Each chest drawer is a box with a separate front. Design the cross wall that closes the box at both its front and its back. Heights are from the box's underside, and widths from its middle. The two sides are 12 mm thick and 95 mm high, with inner faces 381.5 mm apart; two 4 x 40 mm screws come through each at 35 and 80 mm. The bottom panel is 6 mm thick, lies 16.75 mm up and reaches 4.5 mm past the wall's inner face. At the front, two 4 x 25 mm screws go from inside the box into the 16 mm drawer front, 150 mm to either side and 55 mm up. The knob's M4 screw passes through at 72.5 mm on the middle line. Contents weigh up to 15 kg, of which each wall carries about 40 N. Three drawers a chest, two walls each: 18,000 a year.

With 18,000 a year, one piece for both places is worth more than a plain back wall, so every wall gets the front's holes and the back ones leave them empty. It is 12 mm plywood, 381.5 x 95 mm, sawn, grooved and drilled. Plywood holds the side screws in its ends; their 2.8 mm pilots are 29 mm deep and centred in the thickness.

The groove is 6.5 mm high and 5 mm deep, so the bottom has 0.5 mm of play both ways. It leaves 7 mm of wall behind it and 16.75 mm of wood below, ample for 40 N. The two holes for the front's screws are countersunk on the inside, so that their heads do not catch clothes. The knob's hole is 5 mm for an M4 screw, which lets the front be set straight before it is tightened.

The part in OpenSCAD (millimetres):

```openscad
// Narrow end.

$fn = 96;

T = 16;
BOTTOM_T = 6;
LONG_SCREW = [4, 40];
SHORT_SCREW = [4, 25];
KNOB_SCREW = [4, 40];
PILOTS = [[5, 3.5], [4, 2.8], [3.5, 2.5]];
CHEST_W = 463;
CHEST_IN = CHEST_W - 2 * T;
NARROW_H = 155;
BOX_T = 12;
BOX_H = 95;
BOX_UP = 5;
BOX_PLAY = 0.25;
GROOVE_Z = 20;
GROOVE_W = BOTTOM_T + 0.5;
GROOVE_DEEP = 5;
BOX_SCREWS_Z = [35, 80];
FRONT_SCREW_X = 150;
FRONT_SCREW_Z = 55;
RUNNER_GAP = 12.5;
eps = 0.01;

function box_inside(opening) = opening - 2 * (RUNNER_GAP + BOX_PLAY + BOX_T);

module box_wall(length) {
    difference() {
        translate([-length / 2, -BOX_T / 2, 0])
            cube([length, BOX_T, BOX_H]);
        translate([0, BOX_T / 2, GROOVE_Z])
            cube([length + 2 * eps, 2 * GROOVE_DEEP, GROOVE_W], center = true);
    }
}

// Through hole along z, down from z = 0
module hole(d) {
    translate([0, 0, -eps])
        cylinder(h = BOX_T + 2 * eps, d = d);
}

// Through hole with a 90 degree countersink at z = 0
module csk_hole(d, csk_d) {
    hole(d);
    translate([0, 0, -eps])
        cylinder(h = csk_d / 2 + eps, r1 = csk_d / 2 + eps, r2 = 0);
}

opening = CHEST_IN;
front_h = NARROW_H;
length = box_inside(opening);
pilot_d = lookup(LONG_SCREW[0], PILOTS);
pilot_depth = LONG_SCREW[1] - BOX_T + 1;

difference() {
    box_wall(length);

    // Pilot holes in both ends
    for (side = [0, 1], z = BOX_SCREWS_Z)
        mirror([side, 0, 0])
            translate([length / 2 + eps, 0, z])
                rotate([0, -90, 0])
                    cylinder(h = pilot_depth + eps, d = pilot_d);

    // Front screws, countersunk in the back
    for (x = [-FRONT_SCREW_X, FRONT_SCREW_X])
        translate([x, BOX_T / 2, FRONT_SCREW_Z])
            rotate([90, 0, 0])
                csk_hole(SHORT_SCREW[0] + 0.5, 2 * SHORT_SCREW[0]);

    // Knob screw
    translate([0, BOX_T / 2, front_h / 2 - BOX_UP])
        rotate([90, 0, 0])
            hole(KNOB_SCREW[0] + 1);
}
```
